We need the middle housing of a servo motor, 20,000 a year. It joins two end castings 108 mm apart and holds the stator against 9.55 N m. Datum: front face and axis, y up.

- Stator: steel pack, 75.09 mm outside, 63 long, rear end at z = 81; inserted from the front. It must stay tight to 100 °C. A 2 mm dowel at x = 9.7, z = 79.3 enters its notch, tip at y = 35.1.
- Front casting: 76 mm spigot, 4.5 long; eight M4 screws at (±21.5, ±35.5) and (±35.5, ±21.5), reaching 8.3 mm in.
- Rear casting: 74 mm spigot, 4.5 long; M3 screws at (-21.5, 35.5) and every 90°, reaching 7 mm.
- Both: 2 mm dowel at (15.5, -37.2).
- Mounting screws at (±31.8, ±31.8) need 10 mm washers.
- Lead outlet: flat at y = 40; M2.5 screws at x = ±14, z = 88, reaching 3 mm, watertight; M3 earth screw at x = -11.6, z = 101.9, on bare metal; plug opening 17.6 × 8.2 at z = 96.1.

The stator needs a long, thin, straight tube with screw places at both ends. I extrude it in 6063-T6, then saw, bore, tap and anodise it. A casting would lose 2.8 mm a side to 1.5° of draft over 108 mm; the wall beside the stator is only 2.5.

The corners are recessed to 25.5 mm from the middle, with an 8 mm radius. That leaves 5.6 mm round each mounting screw's axis, enough for the washer, and 1.9 mm of wall round the pack. The shoulders between them hold the end screws.

The seat is bored to 75 mm, so the pack is 0.09 tight. Aluminium outgrows steel by 0.09 mm in 104 K, so the grip lasts to about 125 °C. The 76 mm front bore tapers into the seat and guides the warm assembly. At z = 81 the bore steps down to 74 and stops the pack.

The M2.5 threads are 3.7 deep and blind, so water cannot follow them. The earth hole goes through, because it lies inside the sealed outlet. A 7 mm spot round it is masked before anodising, because the oxide would insulate the earth terminal from the frame.

The model, in CadQuery:

```python
"""Frame. Its front face is at z = 0.

Sizes that end in _AT count from the motor's mounting face, which lies FLANGE_T ahead of that.
The outlet's own x runs against the frame's.
"""

import math
import cadquery as cq

SQUARE = 80
HALF = SQUARE / 2
SHOULDER = 25.5  # from the middle to the side of a corner recess
SHOULDER_R = 4
RECESS_R = 8
TIE_ACROSS, TIE_OUT = 21.5, 35.5  # screw places, one in each shoulder
TIES_LEFT = [(-TIE_ACROSS, TIE_OUT), (-TIE_OUT, -TIE_ACROSS), (TIE_ACROSS, -TIE_OUT), (TIE_OUT, TIE_ACROSS)]
TIES_RIGHT = [(-x, y) for x, y in TIES_LEFT]
TIES = TIES_LEFT + TIES_RIGHT
DOWEL_XY = (15.5, -37.2)
DOWEL_D, DOWEL_L = 2, 6  # ISO 2338
DOWEL_OUT = 2.5
PITCH = {2.5: 0.45, 3: 0.5, 4: 0.7, 5: 0.8}
FLANGE_T = 10
FLANGE_SCREW = (4, 14)
FRAME_L = 108
FRONT_BORE, STATOR_D, REAR_BORE = 76, 75, 74  # for the flange's spigot, the stator and the bracket's spigot
FRONT_BORE_L = 6
FRAME_TAP, REAR_TAP = 11, 9
STACK_AT = 28
STACK = 63
STATOR_PIN_X = 9.7
STATOR_PIN_AT = 89.3
BRACKET_SCREW = (3, 12)
OUTLET_AT = 86
OUTLET_SCREW, OUTLET_SCREWS = (2.5, 10), [(14, 12), (-14, 12)]
OUTLET_TAP, OUTLET_RUN_OUT = 3.7, 1.6  # blind, so that no water follows the thread; run-out in pitches
PLUG_SLOT_XY, PLUG_SLOT, PLUG_SLOT_R = (0, 20.1), (17.6, 8.2), 2.5
STATOR_PIN_XY = (-STATOR_PIN_X, STATOR_PIN_AT - OUTLET_AT)
EARTH_XY = (11.6, 25.9)
EARTH_SCREW = (3, 6)


def slope(angle, height):
    return height * math.tan(math.radians(angle))


def turned(*points):
    """A solid turned about the z axis from a closed outline; its points are (radius, z)."""
    return cq.Workplane("XZ").polyline(points).close().revolve(360, (0, 0, 0), (0, 1, 0))


def body(length):
    """The square with four recessed corners that flange, frame, bracket and cover share."""
    return (
        cq.Workplane("XY")
        .rect(SQUARE, 2 * SHOULDER)
        .extrude(length)
        .union(cq.Workplane("XY").rect(2 * SHOULDER, SQUARE).extrude(length))
        .edges("|Z")
        .edges("<X or >X or <Y or >Y")
        .fillet(SHOULDER_R)
        .edges("|Z")
        .edges(cq.selectors.BoxSelector((-SHOULDER - 1, -SHOULDER - 1, -1), (SHOULDER + 1, SHOULDER + 1, length + 1)))
        .fillet(RECESS_R)
    )


def tapped(d, depth, through=False, run_out=3, sink=0.3):
    """Room of a tapped hole that enters at z = 0 and runs to -z, with its drill's run-out and point."""
    r, core, end = d / 2, (d - PITCH[d]) / 2, depth + run_out * PITCH[d]
    mouth = [(0, 0), (r + sink, 0), (r, -sink), (r, -depth)]
    if through:
        return turned(*mouth, (0, -depth))
    return turned(*mouth, (core, -depth), (core, -end), (0, -end - slope(20, core)))


def reamed(d, depth):
    """Room of a blind dowel hole that enters at z = 0 and runs to -z."""
    r, core = d / 2, (DOWEL_D - 0.2) / 2
    return turned((0, 0), (r + 0.2, 0), (r, -0.2), (r, -depth), (core, -depth), (core, -depth - 0.6), (0, -depth - 0.6 - slope(20, core)))


def facing_front(z, places):
    """Places for holes that enter a face which looks to the front."""
    return [cq.Location((x, y, z), (180, 0, 0)) for x, y in places]


def facing_rear(z, places):
    return [cq.Location((x, y, z)) for x, y in places]


def on_frame_top(x, y):
    """A place of the power outlet, on top of the frame, in the frame's coordinates."""
    return cq.Location((-x, HALF, OUTLET_AT - FLANGE_T + y), (-90, 0, 0))


def at(places, room):
    """The room of a hole, repeated at each place."""
    return cq.Workplane("XY").pushPoints(places).eachpoint(lambda place: room.val().moved(place), True)


def frame_bore():
    """Radius and depth, from the front face to the shoulder at which the stator's seat ends"""
    front, seat, step = FRONT_BORE / 2, STATOR_D / 2, STACK_AT + STACK - FLANGE_T
    return [(front + 0.3, 0), (front, 0.8), (front, FRONT_BORE_L), (seat, FRONT_BORE_L + 1.5), (seat, step), (REAR_BORE / 2, step)]


rear = REAR_BORE / 2
frame = (
    body(FRAME_L)
    .cut(turned((0, 0), *frame_bore(), (rear, FRAME_L - 0.8), (rear + 0.3, FRAME_L), (0, FRAME_L)))
    .cut(at(facing_front(0, TIES), tapped(FLANGE_SCREW[0], FRAME_TAP)))
    .cut(at(facing_rear(FRAME_L, TIES_LEFT), tapped(BRACKET_SCREW[0], REAR_TAP)))
    .cut(at(facing_front(0, [DOWEL_XY]), reamed(DOWEL_D, DOWEL_L - DOWEL_OUT)))
    .cut(at(facing_rear(FRAME_L, [DOWEL_XY]), reamed(DOWEL_D, DOWEL_L - DOWEL_OUT)))
)

# under the power outlet: the plug's way, the stator's dowel, the cap's screws and the earth screw
plug_way = cq.Workplane("XY").rect(*PLUG_SLOT).extrude(-8).edges("|Z").fillet(PLUG_SLOT_R)
frame = (
    frame.cut(at([on_frame_top(*PLUG_SLOT_XY)], plug_way))
    .cut(at([on_frame_top(*STATOR_PIN_XY)], reamed(DOWEL_D, DOWEL_L)))
    .cut(at([on_frame_top(*p) for p in OUTLET_SCREWS], tapped(OUTLET_SCREW[0], OUTLET_TAP, run_out=OUTLET_RUN_OUT)))
    .cut(at([on_frame_top(*EARTH_XY)], tapped(EARTH_SCREW[0], 8, through=True)))
)

result = frame
```
